This part carries a fan's tilting head, a 5 kg drum 360 mm across, from a flat seat on the stand. Measured from that seat, the tilt axis is 208 mm up; the part offers the head two upright faces 372 mm apart, each taking an M6 screw on the axis and a 12 mm spacer, and one also an 8 mm stop peg 14.5 mm below the axis, while the turning drum sweeps to 183 mm from the axis underneath. At the end of travel one side takes 7.8 N m about the axis, and a push on the head brings up to 16 N m to the seat; the fan must stay within 450 mm of height, lives in dry rooms and sells 30,000 a year.

The head needs support on both sides and free air behind it, so one tube runs under the drum and up both sides. It is S235 steel, 14 mm with a 2 mm wall, bent, flattened at the ends and pierced. Even if one arm took the whole 16 N m, it would bend with 16,000 / 199 mm³ = 80 MPa, well under the yield of 235.

The arms curve at 172 mm radius and meet the bottom run through short 42 mm bends. That run is straight for 122 mm, so it lies along its seat, and its top stays 194 mm from the axis, clear of the drum.

Each end is pressed to a 4 mm flat, flush with the tube's inner side. The screw head therefore sits within the tube's 400 mm outer width. The flat reaches 18.5 mm below the axis, just far enough to back the whole peg. Flattening closes the tube, so a 3 mm hole at the bottom run lets hot air out during welding and coating.

The model, in FreeCAD:

```python
"""Yoke. z = 0 is the table, 55 mm below the seat."""

import FreeCAD as App
import Part
from FreeCAD import Vector
from math import cos, pi, radians, sin

PIVOT_Z = 263
M6_CLEAR = 6.6
TUBE_D, TUBE_WALL, YOKE_X, YOKE_R, YOKE_KNEE_R, YOKE_KNEE = 14, 2, 193, 172, 42, 18
FLAT_L, FLAT_OVER, FLAT_W = 31.5, 13, pi * (TUBE_D - TUBE_WALL) / 2 + TUBE_WALL
FLAT_CORNER = 3.8  # the flattening die rounds the corners and leaves no arch
BASE_TOP = 52
YOKE_PLATE_T = 3
YOKE_Z = BASE_TOP + YOKE_PLATE_T + TUBE_D / 2
YOKE_VENT = 3

X, Z = Vector(1, 0, 0), Vector(0, 0, 1)

top = PIVOT_Z + FLAT_OVER
neck = top - FLAT_L - 1.2 * TUBE_D


def yoke_path():
    knee = radians(YOKE_KNEE)
    knee_x = YOKE_X - YOKE_R + (YOKE_R - YOKE_KNEE_R) * sin(knee)
    rise_x = knee_x + YOKE_KNEE_R * sin(knee)
    rise_z = YOKE_Z + YOKE_KNEE_R * (1 - cos(knee))
    arm_z = rise_z + YOKE_R * cos(knee)
    # points halfway along the two bends
    knee_mid_x = knee_x + YOKE_KNEE_R * sin(knee / 2)
    knee_mid_z = YOKE_Z + YOKE_KNEE_R * (1 - cos(knee / 2))
    bend_mid = (knee + pi / 2) / 2
    bend_mid_x = YOKE_X - YOKE_R + YOKE_R * sin(bend_mid)
    bend_mid_z = arm_z - YOKE_R * cos(bend_mid)
    curves = [
        Part.LineSegment(Vector(-YOKE_X, 0, neck), Vector(-YOKE_X, 0, arm_z)),
        Part.Arc(
            Vector(-YOKE_X, 0, arm_z),
            Vector(-bend_mid_x, 0, bend_mid_z),
            Vector(-rise_x, 0, rise_z),
        ),
        Part.Arc(
            Vector(-rise_x, 0, rise_z),
            Vector(-knee_mid_x, 0, knee_mid_z),
            Vector(-knee_x, 0, YOKE_Z),
        ),
        Part.LineSegment(Vector(-knee_x, 0, YOKE_Z), Vector(knee_x, 0, YOKE_Z)),
        Part.Arc(
            Vector(knee_x, 0, YOKE_Z),
            Vector(knee_mid_x, 0, knee_mid_z),
            Vector(rise_x, 0, rise_z),
        ),
        Part.Arc(
            Vector(rise_x, 0, rise_z),
            Vector(bend_mid_x, 0, bend_mid_z),
            Vector(YOKE_X, 0, arm_z),
        ),
        Part.LineSegment(Vector(YOKE_X, 0, arm_z), Vector(YOKE_X, 0, neck)),
    ]
    return Part.Wire([c.toShape() for c in curves])


def flat_outline(z):
    r = TUBE_WALL - 0.1
    x = TUBE_WALL - TUBE_D / 2
    dx, dy = TUBE_WALL - r, FLAT_W / 2 - r
    centres = [(x + dx, dy), (x - dx, dy), (x - dx, -dy), (x + dx, -dy)]
    arcs = [
        Part.makeCircle(r, Vector(cx, cy, z), Z, 90 * i, 90 * (i + 1))
        for i, (cx, cy) in enumerate(centres)
    ]
    edges = []
    for i, arc in enumerate(arcs):
        edges.append(Part.makeLine(arcs[i - 1].Vertexes[-1].Point, arc.Vertexes[0].Point))
        edges.append(arc)
    return Part.Wire(edges)


flat = flat_outline(top - FLAT_L)
blade = Part.Face(flat).extrude(Vector(0, 0, FLAT_L))
die_w = FLAT_W + 0.1
die = Part.makeBox(2 * TUBE_D, die_w, 100, Vector(-TUBE_D, -die_w / 2, top - 100))
die = die.makeFillet(
    FLAT_CORNER,
    [e for e in die.Edges if abs(e.tangentAt(e.FirstParameter).x) > 0.9],
)
# the bore closes to a point in the middle of the flat, so its cone leans
bore_r, bore_l = TUBE_D / 2 - TUBE_WALL, 1.2 * TUBE_D
lean = App.Matrix(1, 0, -bore_r / bore_l, 0, 0, 1, 0, 0, 0, 0, 1, 0, 0, 0, 0, 1)
bore = Part.makeCone(bore_r, 0, bore_l).transformGeometry(lean)
bore = bore.translated(Vector(0, 0, neck))
pivot = Part.makeCylinder(M6_CLEAR / 2, 2 * TUBE_D, Vector(-TUBE_D, 0, PIVOT_Z), X)
round_end = Part.Wire(Part.makeCircle(TUBE_D / 2, Vector(0, 0, neck), Z))
end = (
    Part.makeLoft([round_end, flat], True)
    .fuse(blade)
    .common(die)
    .cut(bore)
    .cut(pivot)
    .translated(Vector(YOKE_X, 0, 0))
)

vent = Part.makeCylinder(YOKE_VENT / 2, TUBE_D, Vector(0, 0, YOKE_Z))
path = yoke_path()
start = Vector(-YOKE_X, 0, neck)
outer, inner = [
    path.makePipeShell([Part.Wire(Part.makeCircle(r, start, Z))], True, False)
    for r in (TUBE_D / 2, TUBE_D / 2 - TUBE_WALL)
]
yoke = (
    outer.cut(inner)
    .fuse(end)
    .fuse(end.rotated(Vector(0, 0, 0), Z, 180))
    .cut(vent)
    .removeSplitter()
)

result = yoke
Part.show(result)
```
